Please close the service slot in the front panel of a battery cabinet. The slot is 130 mm wide and 9 mm high, and its middle is our datum.

The panel is 1.5 mm sheet, flat up to 8 mm above the middle; from there it is folded inward, with an outer radius of 3 mm. Two M4 nuts are pressed in behind it, 78 mm to the left and right of the middle. Above, the cabinet's top plate begins 11 mm up and overhangs the panel by 2.2 mm; the closed hatch should stay under that edge. Below, a gauge reaches to 13 mm under the middle.

There is no load beyond a hand, and no sealing is needed, as the cabinet is ventilated and stands in dry rooms. The hatch comes off with a hex key. We build 30 cabinets a year.

With no load and no seal, a flat cover is enough. It is laser cut from 1.5 mm 5052-H32, the thickness of the panel, and powder coated. It stays within the 2.2 mm overhang of the top plate; only its screw heads stand further out.

The height is the tight direction. At 19 mm the hatch laps the slot by 5 mm above and below, and leaves 1.5 mm to the top plate and 3.5 mm to the gauge. Of the upper lap, 3.5 mm lies on flat sheet; the last 1.5 mm stands over the panel's bend, with a gap of 0.4 mm at the edge, which a cover without a seal can have.

In width there is room, so it is 170 mm long. That laps each end of the slot by 20 mm and puts material round the two 4.5 mm holes, 156 mm apart. Each hole's centre lies 7 mm from the end, and a 7.6 mm button head sits fully on the sheet. The corners are rounded to 2 mm for the hand that takes it off.

The part in FreeCAD (millimetres):

```python
"""Hatch."""

import FreeCAD as App
import Part
from FreeCAD import Vector

CLEARANCE = {3: 3.4, 4: 4.5, 5: 5.5, 6: 6.6, 8: 9}
SHEET = 1.5
HATCH_FACE = (170, 19)
HATCH_SCREWS = (156, 0)
Z = Vector(0, 0, 1)


def cleared(points, along, m, depth):
    """Clearance holes for screws of thread m."""
    return [Part.makeCylinder(CLEARANCE[m] / 2, depth, p, along) for p in points]


def rounded(width, height, radius, thickness):
    plate = Part.makeBox(width, height, thickness, Vector(-width / 2, -height / 2, 0))
    corners = [e for e in plate.Edges if e.BoundBox.ZLength > thickness / 2]
    return plate.makeFillet(radius, corners)


HATCH_HOLES = cleared([Vector(u, HATCH_SCREWS[1] / 2, SHEET) for u in (-HATCH_SCREWS[0] / 2, HATCH_SCREWS[0] / 2)], -Z, 4, SHEET)

plate = rounded(*HATCH_FACE, 2, SHEET)
result = plate.cut(HATCH_HOLES)
Part.show(result)
```
